- Holds a flap servo inside a drone's wing, and anchors one flap hinge.
- Datum: x aft from the leading edge, z up from the chord line, y to the drone's right from the servo arm's plane. Each drone has one in the right wing and one in the left.
- Inner faces of the skins: z -6.7 and 35.6 at x 186; -3.8 and 23.4 at x 278.
- Servo: 36 x 32 x 15 mm, lying flat. Output axis at x 241, z 5; its 24 mm arm swings down through the lower skin. Screw lugs at x 210 and 254, y -20, 3 mm thick, undersides at z 3.5.
- Cover in the upper skin: x 186 to 278, y -73 to 11.
- Rear web at x 281; a rib at y 11.1.
- Hinge bracket: a tongue 4 mm thick at y -3.8, x 261 to 279, rising through the lower skin to z 16.
- The servo's lead leaves forward or to the left.
- Load: 2 N m at the servo, 83 N in the pushrod.
- 80 a year.

The frame must fit a curved skin below, a sloping cover above and a hinge tongue behind. Printed nylon takes all three shapes at once, with no tool.

It is an open box, 92 x 84 mm, with 2 mm walls. The floor is bonded to the lower skin and level on top, at z -2.5, so the servo lies flat. Two 7 mm posts meet the servo's lugs, with 1.7 mm pilot holes for 2.2 mm tapping screws. The lugs are 44 mm apart, so 2 N m puts 2 / 0.044 = 45 N on each, up or down. The pushrod's 83 N adds 42 N on each fore and aft and, as the rod runs 24.5 mm to the side of the lugs' line, 83 x 24.5 / 44 = 46 N spanwise: together 62 N across each post. The posts stand 6 mm high, so they bend at 62 x 6 / 33.6 = 11 MPa, which nylon of some 45 MPa bears. The rim follows the upper skin and carries the cover.

A slot of 34 x 10 mm in the floor lets the arm swing. Openings in the front and left walls pass the lead.

At the rear a solid block stands against web and rib. Its 4.2 mm slot takes the hinge tongue with 0.1 mm of glue on each face, so the flap's load goes into the wing's structure and not the skin alone.

The part in build123d (millimetres):

```python
"""Right flap servo frame."""

import functools
from collections import namedtuple
from build123d import *

BOND, SKIN_BOND = 0.1, 0.18  # glue lines; the second on the free side of a formed skin
Foil = namedtuple("Foil", "upper lower edge")
WING_FOIL = Foil(((0, 0), (0, 0.045), (0.14, 0.105), (0.42, 0.114), (0.66, 0.068)), ((0, 0), (0, -0.02), (0.04, -0.03), (0.12, -0.0304), (0.25, -0.0263)), 0.0025)
Panel = namedtuple("Panel", "foil y nose chord ends skin")
CHORD = 400
WING_JOINT = 630
CENTRE = Panel(WING_FOIL, (-WING_JOINT, WING_JOINT), (0, 0), (CHORD, CHORD), (0.71, 0.83), 1.1)
RIB_T = 3  # thickness of ribs and webs
BRACKET_T, BRACKET_OFFSET, BRACKET_TONGUE = 4, 3.8, (261, 279, 16)  # thickness; its middle from the servo arm's plane; the tongue's ends and top
ARM_INSET = 11  # from a servo's arm to the edge of its frame
FLAP_PIVOT = (293, -56)
SERVO, SERVO_AXIS, SERVO_LUG, LUG_T = (36, 32, 15), 9, 22, 3  # case; output and lugs from its middle
CUT, KEEP = Mode.SUBTRACT, Mode.INTERSECT
X, Y, Z = Vector(1, 0, 0), Vector(0, 1, 0), Vector(0, 0, 1)
SIDES = (1, -1)


def block(x0, x1, y0, y1, z0, z1):
    return Solid.make_box(abs(x1 - x0), abs(y1 - y0), abs(z1 - z0), Plane((min(x0, x1), min(y0, y1), min(z0, z1))))


def rod(at, way, d, start, end):
    way = Vector(way).normalized()
    return Solid.make_cylinder(d / 2, end - start, Plane(Vector(at) + way * start, z_dir=way))


def outline(*corners):
    """A face through corners (x, y), or (x, y, radius) where one is rounded."""
    if sum(a[0] * b[1] - a[1] * b[0] for a, b in zip(corners, corners[1:] + corners[:1])) < 0:
        corners = corners[::-1]
    face = Face(Wire.make_polygon([c[:2] for c in corners]))
    for x, y, r in (c for c in corners if len(c) > 2):
        face = face.fillet_2d(r, [face.vertices().sort_by_distance((x, y, 0))[0]])
    return face


def rounded(x0, x1, y0, y1, r):
    return outline((x0, y0, r), (x1, y0, r), (x1, y1, r), (x0, y1, r))


def along_x(face, x0, x1):
    """A face drawn in (y, z), extruded."""
    return Solid.extrude(Plane.YZ.offset(x0) * face, X * (x1 - x0))


def along_y(face, y0=-200, y1=200):
    """A face drawn in (x, z), extruded."""
    return Solid.extrude(Plane.XZ.offset(-y0) * face, Y * (y1 - y0))


def along_z(face, z0, z1):
    return Solid.extrude(Plane.XY.offset(z0) * face, Z * (z1 - z0))


def station(panel, y):
    """Leading edge and chord at y."""
    t = (y - panel.y[0]) / (panel.y[1] - panel.y[0])
    nose, chord = (a + (b - a) * t for a, b in (panel.nose, panel.chord))
    return Vector(nose, y, 0), chord


def nose_point(panel, y, s, depth=0):
    """A point and its tangent on the curved part: s runs from -1 below, through 0 at the nose, to 1 above."""
    p = [Vector(u, 0, v) for u, v in (panel.foil.upper if s >= 0 else panel.foil.lower)]
    while len(p) > 2:
        p = [a + (b - a) * abs(s) for a, b in zip(p, p[1:])]
    way = (p[1] - p[0]).normalized() * (1 if s >= 0 else -1)
    nose, chord = station(panel, y)
    return nose + (p[0] + (p[1] - p[0]) * abs(s)) * chord + Y.cross(way) * depth, way


def aft_point(panel, y, u, side, depth=0):
    """A point on the straight part, at the fraction u of the chord, above (side 1) or below."""
    u0, v0 = (panel.foil.upper if side > 0 else panel.foil.lower)[-1]
    slope = (side * panel.foil.edge - v0) / (1 - u0)
    nose, chord = station(panel, y)
    return nose + Vector(u, 0, v0 + slope * (u - u0)) * chord - Vector(-slope, 0, 1).normalized() * side * depth


def contour(panel, y, depth, ends):
    points, ways = zip(*(nose_point(panel, y, k / 12, depth) for k in range(-12, 13)))
    low, high = aft_point(panel, y, ends[0], -1, depth), aft_point(panel, y, ends[1], 1, depth)
    curve = Edge.make_spline(list(points), parameters=list(range(25)))
    return [Edge.make_line(low, points[0]), curve, Edge.make_line(points[-1], high)], low, high


def section(panel, y, depth, ends):
    edges, low, high = contour(panel, y, depth, ends)
    return Wire([*edges, Edge.make_line(high, low)])


def panel_body(panel, y0, y1, depth, ends):
    return Solid.make_loft([section(panel, y, depth, ends) for y in (y0, y1)], True)


Linkage = namedtuple("Linkage", "panel frame output arm_angle horn cover width roof")
FLAP_LINK = Linkage(CENTRE, Pos(FLAP_PIVOT[0], 0, FLAP_PIVOT[1]), (-52, 61), 20, (22, 32), (-107, -15), 84, 87)


def cover_prism(link, grow=0):
    return link.frame * along_z(rounded(link.cover[0] - grow, link.cover[1] + grow, ARM_INSET - link.width - grow, ARM_INSET + grow, 4 + grow), link.output[1] - 30, link.output[1] + 60)


def wing_xz(x, side, depth=0):
    p = aft_point(CENTRE, 0, x / CHORD, side, depth)
    return p.X, p.Z


def bay_body(link, depth):
    y = link.frame.position.Y
    return panel_body(link.panel, y - 110 - 5 * depth, y + 50 + 5 * depth, depth, (0.9 + depth / 50,) * 2)


def servo_lugs(link):
    x, z = link.output
    return [(x - SERVO_AXIS + s * SERVO_LUG, -4 - SERVO[1] / 2, z + LUG_T / 2) for s in SIDES]


@functools.cache
def servo_frame(link):
    """Bonded on the lower skin; the servo lies on its floor, and its rim carries the cover."""
    (x, z), (x0, x1) = link.output, link.cover
    floor, inboard = z - SERVO[2] / 2, ARM_INSET - link.width
    with BuildPart() as frame:
        add(bay_body(link, link.panel.skin + SKIN_BOND))
        add(cover_prism(link), mode=KEEP)
        add(link.frame * along_z(rounded(x0 + 2, x1 - 2, inboard + 2, ARM_INSET - 2, 2), floor, z + 60), mode=CUT)
        add(link.frame * along_z(rounded(x0 + 4, x1 - 4, inboard + 4, -SERVO[1] - 6, 2), z - 40, z), mode=CUT)
        add(link.frame * along_z(rounded(x - 17, x + 17, -4, 6, 2), z - 40, z), mode=CUT)
        add([link.frame * rod(lug, Z, 7, floor - lug[2] - 0.5, -LUG_T) for lug in servo_lugs(link)])
        add([link.frame * rod(lug, Z, 1.7, -12, 1) for lug in servo_lugs(link)], mode=CUT)
        add(link.frame * along_x(rounded(inboard + 6, -SERVO[1] - 8, z - 5, z + 7, 4), x0 - 1, x0 + 3), mode=CUT)  # ways for the lead
        add(link.frame * along_y(rounded(x0 + 8, x1 - 8, z - 5, z + 7, 4), inboard - 1, inboard + 3), mode=CUT)
        if link is FLAP_LINK:  # a socket for the hinge bracket's tongue, against the web and a rib
            front, rear, top = BRACKET_TONGUE
            web_face = CENTRE.ends[0] * CHORD - RIB_T - BOND
            sole = [wing_xz(u, -1, CENTRE.skin + 0.4) for u in (front - 2, web_face)]
            add(along_y(outline(*sole, (web_face, top + 2), (front - 2, top + 2)), -8.5, ARM_INSET))
            add(Pos(0, -BRACKET_OFFSET, 0) * block(front - BOND, rear + BOND, -BRACKET_T / 2 - BOND, BRACKET_T / 2 + BOND, -20, top + 3), mode=CUT)
    return frame.part


result = servo_frame(FLAP_LINK)
```
